A steering cylinder needs its fixed end anchored to the flat upright web of a cart's front axle. Its 25 mm pin stands upright, 85 mm from the web, and the cylinder lies parallel to the web, pulling with 25.8 kN and swinging a few degrees. The bracket holds the pin's lower end. The upper end sits in a cheek 38 mm above it, carried by a 25 x 60 mm block centred 50.5 mm behind the pin. The 60 mm barrel begins 42 mm ahead of the pin, with its axis 19 mm above the bracket's top, so it hangs lower than that top. Needed: 60 a year, for a dusty shop floor.

Since the pull runs along the web, it tries to turn the bracket about its foot, and a long foot is the cheapest answer. I cut the bracket from 25 mm S355 plate with a 200 mm foot. 25.8 kN at 85 mm makes 2.2 kN m, only 13 MPa of bending in the plate at the web. The pull also runs 31.5 mm above the middle of the plate's thickness and twists it with 0.81 kN m, which is 21 MPa of shear at the web. With 8 MPa of direct shear that makes 29 MPa, equal to about 50 MPa in tension, and the plate yields at 345 MPa.

The foot reaches 125 mm behind the pin and 75 mm ahead of it, so more of it lies on the block's side. Along the cylinder's line the plate stops 35 mm ahead of the pin, because the barrel dips below its top face from 42 mm on. Behind, it runs to 78 mm and gives the block a land for its weld.

The free corners have 20 mm radii. The laser cuts the outline, and the 25 mm pin hole is reamed after welding so that it lines up with the upper cheek.

The model, in FreeCAD:

```python
"""Cylinder bracket."""

import FreeCAD as App
import Part
from FreeCAD import Vector

ROCKER_BOX = 100
CROWN_T = 25
ARM_W = 70
RAM_ARM = 135
RAM_PIN_D = 25
CLEVIS_BLOCK = (25, 60)
CLEVIS_SEAT = (78, 150)
RAM_BRACKET = (-125, 75)  # its foot on the web, from the pin


def lead_in_bores(plate, d, thickness, spots=((0, 0),)):
    """Bores a plate, with a 1 mm lead-in on its upper face."""
    for x, y in spots:
        plate = plate.cut(Part.makeCylinder(d / 2, thickness + 2, Vector(x, y, -1)))
        plate = plate.cut(Part.makeCone(d / 2, d / 2 + 1, 1, Vector(x, y, thickness - 1)))
    return plate


reach, nose = RAM_ARM - ROCKER_BOX / 2, ARM_W / 2
back, tip = -CLEVIS_SEAT[0], CLEVIS_BLOCK[1] / 2 + 8

points = [(RAM_BRACKET[0], -reach), (RAM_BRACKET[1], -reach), (nose, -tip), (nose, tip), (back, tip)]
outline = Part.makePolygon([Vector(x, y, 0) for x, y in points + points[:1]])
bracket = Part.Face(outline).extrude(Vector(0, 0, CROWN_T))

corners = [
    e for e in bracket.Edges
    if e.BoundBox.ZLength > CROWN_T / 2 and e.CenterOfMass.y > -reach + 1
]
bracket = bracket.makeFillet(20, corners)
bracket = lead_in_bores(bracket, RAM_PIN_D, CROWN_T)

result = bracket
Part.show(result)
```
